Each jack needs eight of these terminals, 4,000,000 a year. One joins an insulated solid wire to a circuit board, without stripping, when the wire is pushed into it. Datum: the floor on which the terminal stands, with height towards the wire; mm.

- It stands in a plastic slot 0.5 x 2.1 and 2.3 deep. An opening of 0.6 x 0.7 in the floor, centred 0.45 to one side, leads to the board.
- The board lies 3.4 to 4.4 below the floor, with a 0.9 hole in line with that opening, for solder.
- The wire has copper of 0.40 to 0.64 and crosses the terminal's flat. It is pushed down with up to 40 N and ends with its centre 3.8 to 4.1 high.
- The pushing cap has a pocket 0.6 x 2.2, closed 5.75 above the floor.
- It carries 1.5 A and must keep its grip for years indoors.

The joint lasts only if the metal keeps pressing on the copper, so this is a flat blade of 0.4 mm phosphor bronze, stamped and tinned.

Its slot is 0.32 mm wide, so that even 0.40 mm copper forces the tines apart. A V mouth, 1.1 mm wide and 0.7 mm deep, guides the wire in and ends 4.75 mm up, above the wire's final place. The tines taper from 2.0 mm overall to 1.5 at the tips, which leaves room in the pocket for them to spread.

The tail is 0.6 mm wide and 4.9 mm long, so it stands 0.5 mm out of the board for solder. It sits off centre to meet its hole.

The shoulders beside it take the push. They bear on about 1.3 x 0.4 mm of plastic: 40 / 0.52 = 77 MPa. That is high, though brief, and needs a check on samples for dents.

CAD program (FreeCAD, mm):

```python
"""IDC. The solid's origin is on the floor, with +y towards the wire; BOARD_Y, IDC_Y (the floor) and DECK_BACK (the plastic slot's mouth) count from the jack's face."""

import FreeCAD as App
import Part
from FreeCAD import Vector

BREAK_R = 0.2
BOARD_Y = 12.8
TAIL_OUT = 0.5
IDC_T = 0.4
IDC_W = 2
IDC_L = 5.45
IDC_Y = 17.2
IDC_SLOT, IDC_SLOT_L, IDC_VEE, IDC_TIP_W, IDC_TAIL_W, IDC_OFFSET = 0.32, 4.2, 0.7, 1.5, 0.6, 0.45
IDC_TAIL_L = IDC_Y - BOARD_Y + TAIL_OUT
DECK_BACK = 19.5


def span(size, middle=0):
    return middle - size / 2, middle + size / 2


def mirrored(half):
    """A whole front view from its right half."""
    return half + [(-u, v) for u, v in reversed(half)]


def idc_outline():
    """The blade with its V mouth, from the shoulders that stand on the plastic floor; the tines taper, which leaves them room to spread."""
    half = IDC_W / 2
    left, right = span(IDC_TAIL_W, -IDC_OFFSET)
    tips = mirrored([(half, 0), (half, DECK_BACK - IDC_Y), (IDC_TIP_W / 2, IDC_L), (IDC_TIP_W / 2 - BREAK_R, IDC_L), (IDC_SLOT / 2, IDC_L - IDC_VEE)])
    return [*tips, (left, 0), (left, -IDC_TAIL_L), (right, -IDC_TAIL_L), (right, 0)]


# Insulation displacement contact
slot_r = IDC_SLOT / 2
slot_y = IDC_L - IDC_SLOT_L + slot_r
corners = [
    Vector(slot_r, slot_y, -IDC_T),
    Vector(slot_r, IDC_L, -IDC_T),
    Vector(-slot_r, IDC_L, -IDC_T),
    Vector(-slot_r, slot_y, -IDC_T),
]
slot_end = Part.Arc(corners[-1], Vector(0, slot_y - slot_r, -IDC_T), corners[0]).toShape()
slot_wire = Part.Wire([*Part.makePolygon(corners).Edges, slot_end])
slot = Part.Face(slot_wire).extrude(Vector(0, 0, 2 * IDC_T))

points = [Vector(x, y, -IDC_T / 2) for x, y in idc_outline()]
blade = Part.Face(Part.makePolygon([*points, points[0]])).extrude(Vector(0, 0, IDC_T))
idc = blade.cut(slot)

result = idc
Part.show(result)
```
